Water for a robot's fire monitor crosses the deck in one straight run, from the hose manifold at the rear to the monitor's base. You are designing the tube of that run.

- A slip-on flange is welded on at each end: bore 76.3, 10 thick, with outer faces 400 apart.
- A folded saddle, bore 76.2, and an upright web for a shelf are welded on between them.
- The passage is 68 in the manifold and 64 in the base.
- Flow 40 L/s of fire water, often dirty; 10 bar in use, 16 bar on test.
- The towed hoses pull along it with up to 2 kN.
- The inside can't be repainted, and it may stand wet for months.
- Quantity: 200 a year.

A straight passage needs no casting: stock tube, sawn square, does it. Since the bore stays wet and unpainted, I choose 304 stainless, which also welds readily to flanges and saddle.

The flanges call for the stock size of 76.1 outside. With the usual tolerance of 0.75% it can reach 76.7, though, which won't enter bores of 76.3 and 76.2. So I ask the designers of the flanges and the saddle to open these bores to 77. Their fillet welds bridge the gap, which is 0.45 all round, or 0.7 on the smallest tube. A 4 mm wall gives a bore of 68.1, flush with the manifold, and 11 m/s at 40 L/s. Pressure hardly matters: at 16 bar the hoop stress is 1.6 × 68.1 / (2 × 4) = 14 MPa. Hose pull adds 2,000 / 906 = 2 MPa. The wall is there for welding, to 10 mm flanges and to a web that stands on one line of the tube.

The length is 392, so each end stops 4 mm short of its flange's face. That leaves a corner for a weld inside, clear of the gasket.

CAD program (build123d, mm):

```python
"""Main pipe."""

from build123d import *

PIPE_D = 76.1  # stock tube, which can reach 76.7: flanges and saddle need bores of 77
PIPE_WALL = 4
PIPE_FROM = -221
PIPE_TO = 179
CUT = Mode.SUBTRACT
CENTRE = [(0, 0)]


def boss(d, z0, z1, points=CENTRE, plane=Plane.XY, mode=Mode.ADD):
    with BuildSketch(plane.offset(z0)) as sketch:
        with Locations(*points):
            Circle(d / 2)
    extrude(sketch.sketch, z1 - z0, dir=plane.z_dir, mode=mode)


def holes(d, z0, z1, points=CENTRE, plane=Plane.XY):
    boss(d, z0, z1, points, plane, CUT)


outer = PIPE_D
inner = PIPE_D - 2 * PIPE_WALL
length = PIPE_TO - PIPE_FROM - 8

with BuildPart() as p:
    boss(outer, 0, length)
    holes(inner, 0, length)

result = p.part
```
